This ring closes a crossed roller bearing at the load end of a robot gear unit, and carries the shaft seal. Six hundred are needed a year. Heights are from the seam with the bearing's lower half, positive toward the load.

- Lower half: 85 mm across, with a 71 mm register bore 2.7 mm deep and an O-ring 71 × 1 at its mouth, in a step 73.7 mm across.
- Rollers: 5 × 4.8 mm on a 62 mm circle, centred 2.5 mm below the seam, axes alternating at 45°.
- Output flange: 61 mm across up to height 5 mm, then 58 mm; the load's face lies at 11.5 mm.
- Seal: 58 × 70 × 5 mm.
- Screws on 79 mm: sixteen M3 × 20 from 0°, needing 6 mm of thread that starts 7 mm below the seam; four M3 × 12 at 11.25° and every 90°, needing 5 mm below the seam. Heads are 5.5 mm across.
- It passes through an 86 mm bore.
- Tilting moment: 156 Nm.

Screw lengths settle the body: 20 − 7 − 6 leaves 7 mm under the heads, and the M3 × 12 agrees, so the ring is 85 × 7 mm. Above it a collar of 73 × 4 mm holds the seal in a 70 mm bore, 5.5 mm deep. The collar stays 0.25 mm inside the screw heads and ends 0.5 mm below the load's face.

A spigot of 70.99 mm reaches 2.3 mm down into the lower half, which brings this half's raceway close to the rollers' mid-plane. It stops 0.4 mm short of the register's floor, so the seam takes the clamping force. The raceway is a 45° cone running out to the 63 mm bore, which clears the turning flange by 1 mm.

I turn it from 100Cr6 tube and drill all twenty 3.4 mm holes while it is soft. Only the raceway is induction hardened. Raceway, spigot and seam are then ground in one holding, since together they place the rollers.

The part in CadQuery (millimetres):

```python
"""Upper race."""

from math import cos, radians, sin, sqrt
import cadquery as cq

EDGE = 0.3  # broken edges
CLOSE_FIT = 0.01  # off a spigot that stands in an H6 bore
CLEAR = {3: 3.4, 5: 5.5, 6: 6.6}
BARREL_D = 85
ROLLER_PCD = 62
ROLLER_D = 5
VEE = ROLLER_D / sqrt(2)  # from a roller's centre to the root of its raceway
RACE_H = 7
RACE_BORE = 63
COLLAR_D, COLLAR_H = 73, 4
RACE_PCD, RACE_SCREWS, PAIRING_SCREWS = 79, 16, 4
REGISTER_D, REGISTER_H, REGISTER_ROOT = 71, 2.5, 0.4  # the upper half's spigot, ground with its raceway, reaches down to the rollers' plane
ROOT_GAP = 0.4  # between the halves at the outer raceway's root; they close, dry, on the seam outside the spigot
SEAL_D = 70
SEAL_SEAT_H = 5.5


def polar(d, angle):
    return d / 2 * cos(radians(angle)), d / 2 * sin(radians(angle))


def spaced(count, start=0):
    return [start + 360 * k / count for k in range(count)]


def on_circle(d, angles):
    return [polar(d, angle) for angle in angles]


RACE_HOLES = on_circle(RACE_PCD, spaced(RACE_SCREWS))
PAIRING_HOLES = on_circle(RACE_PCD, spaced(PAIRING_SCREWS, 180 / RACE_SCREWS))

OUTER_VEE = VEE - (RACE_BORE - ROLLER_PCD) / 2  # half the width of the raceway's mouth
OUTER_ROOT_D = ROLLER_PCD + 2 * VEE - ROOT_GAP  # where each half's cone ends
UPPER_RACE_H = RACE_H + COLLAR_H
REGISTER_END = ROOT_GAP / 2 - REGISTER_H
REGISTER_R = (REGISTER_D - CLOSE_FIT) / 2

race = (
    cq.Workplane("XZ")
    # register spigot
    .moveTo(OUTER_ROOT_D / 2, REGISTER_END)
    .lineTo(REGISTER_R - EDGE, REGISTER_END)
    .lineTo(REGISTER_R, REGISTER_END + EDGE)
    .lineTo(REGISTER_R, -REGISTER_ROOT)
    .tangentArcPoint((REGISTER_ROOT, REGISTER_ROOT))
    # barrel
    .lineTo(BARREL_D / 2 - EDGE, 0)
    .lineTo(BARREL_D / 2, EDGE)
    .lineTo(BARREL_D / 2, RACE_H - EDGE)
    .lineTo(BARREL_D / 2 - EDGE, RACE_H)
    # collar
    .lineTo(COLLAR_D / 2, RACE_H)
    .lineTo(COLLAR_D / 2, UPPER_RACE_H - EDGE)
    .lineTo(COLLAR_D / 2 - EDGE, UPPER_RACE_H)
    # seal seat
    .lineTo(SEAL_D / 2 + EDGE, UPPER_RACE_H)
    .lineTo(SEAL_D / 2, UPPER_RACE_H - EDGE)
    .lineTo(SEAL_D / 2, UPPER_RACE_H - SEAL_SEAT_H)
    # bore and raceway
    .lineTo(RACE_BORE / 2, UPPER_RACE_H - SEAL_SEAT_H)
    .lineTo(RACE_BORE / 2, OUTER_VEE - REGISTER_H)
    .close()
    .revolve(360, (0, 0), (0, 1))
)

race = (
    race.copyWorkplane(cq.Workplane("XY", origin=(0, 0, RACE_H)))
    .pushPoints(RACE_HOLES + PAIRING_HOLES)
    .hole(CLEAR[3])
)

result = race
```
